- Shades a plastic fan from UV-C lamps standing below and around it, without choking its air.
- The fan blows down through a grille in a horizontal plate. The grille is 112 mm across, with 41 cm² open.
- Datum: the fan's axis and the plate's underside.
- Fixing: three M3 threaded spacers on a 140 mm circle, ending 15 mm below the plate.
- Room at that height: a post's surface is 87.5 mm from the axis, and the nearest lamp's glass about 91 mm.
- Above that height: the post's flange, 80 mm across and 8 mm thick, lies against the plate's underside and comes within 65 mm of the axis.
- Load: own weight and the fan's draught.
- Constant UV-C during runs, warm air.
- Quantity: 150 a year.

A flat disc is enough, provided it overlaps the grille and leaves a wide gap. At 160 mm across it reaches 24 mm past the grille all round. With the 15 mm gap, only light coming in flatter than about 32° can reach the grille's edge. The disc stays 7.5 mm from the post and about 11 mm from the lamp. It reaches 15 mm under the post's flange, with 7 mm between them, so the plate with its disc goes on with a sideways move.

The air's narrowest way out is at the grille's edge, π × 112 × 15 mm = 53 cm², about 1.3 times the grille's open area, so the disc does not throttle the fan. At the disc's rim the gap is π × 160 × 15 mm = 75 cm², of which the post's flange takes about 4 cm².

I laser cut it from 1.5 mm aluminium, with three 3.4 mm holes. It is anodised black, so that it absorbs light and does not reflect it up into the gap. The colour is electrolytic, because a dye would bleach in UV-C.

The model, in build123d:

```python
"""Fan baffle. A black disc under the head fan's grille: it keeps the ultraviolet off the fan, and turns the draught along the top plate.
The disc's underside is z = 0, 16.5 mm below the plate's underside; the fan's axis is the z axis."""

from build123d import *

CLEAR = {3: 3.4, 4: 4.5, 5: 5.5, 6: 6.6, 8: 9}  # ISO 273 medium
BAFFLE_D = 160
BAFFLE_T = 1.5
BAFFLE_PCD = 140


def turn(angle):
    return Rot(0, 0, angle)


BAFFLE_HOLES = [turn(a) * Pos(BAFFLE_PCD / 2, 0) for a in (60, 180, 300)]
ON = (Align.CENTER, Align.CENTER, Align.MIN)

with BuildPart() as baffle:
    Cylinder(BAFFLE_D / 2, BAFFLE_T, align=ON)
    with Locations(*BAFFLE_HOLES):
        Hole(CLEAR[3] / 2)

result = baffle.part
```
